The spray hood of our wall crawler tilts on two pivots. One of them has to stand clear above its arm, and this part holds it there.

The arm is a level aluminium 6061 box tube, 25.4 mm wide and 50.8 mm deep. Take its flat top face as datum. The pivot axis lies 98.6 mm above it, runs straight across the arm and is centred on your part. It turns in a pressed bronze bush, 16 mm outside and 25.4 mm long, whose ends finish flush with your side faces and with the arm's. A 24 mm thrust washer runs against one face and an 18 mm screw head against the other.

The hood's weight acts along the pivot axis. In an arrested fall that becomes 1.5 kN. Outdoors, in paint mist; 12 a year.

The bush's length sets the width at 25.4 mm, which is also the arm's width. So I use box tube of 25.4 × 50.8 × 3.18 mm in aluminium 6061-T6, sawn square to 119.6 mm and welded to the arm. Its long side lies along the arm, for a long weld.

The load acts across the narrow side. In a fall the foot sees 1,500 N × 98.6 mm = 148 N·m. With a section modulus of 3,450 mm³ that is 43 MPa, which suits even metal softened by the weld.

The 16 mm hole goes through both walls, so the bush is held at both ends. It is reamed after welding, because the heat moves the post. The tube ends 21 mm above the axis, which leaves 13 mm of metal over the hole. Both side faces stay plain for the washer and the screw head.

CAD program (CadQuery, mm):

```python
"""Pivot post. It stands along x, which counts from the tank's wall: the arm's top face is at x = 218.4. The pivot axis runs along y."""

import cadquery as cq

ARM_W = 25.4
ARM_H = 50.8
ARM_WALL = 3.18
UPPER_ARM_Z = 193
PIVOT_Z = 317
PIVOT_POST_TOP = 338


def box_tube(start, end):
    return (
        cq.Workplane("YZ")
        .workplane(offset=start)
        .rect(ARM_W, ARM_H)
        .rect(ARM_W - 2 * ARM_WALL, ARM_H - 2 * ARM_WALL)
        .extrude(end - start)
    )


def make_pivot_post():
    pivot_hole = cq.Workplane("XZ").center(PIVOT_Z, 0).circle(16 / 2).extrude(ARM_W, both=True)
    return box_tube(UPPER_ARM_Z + ARM_H / 2, PIVOT_POST_TOP).cut(pivot_hole)


result = make_pivot_post()
```
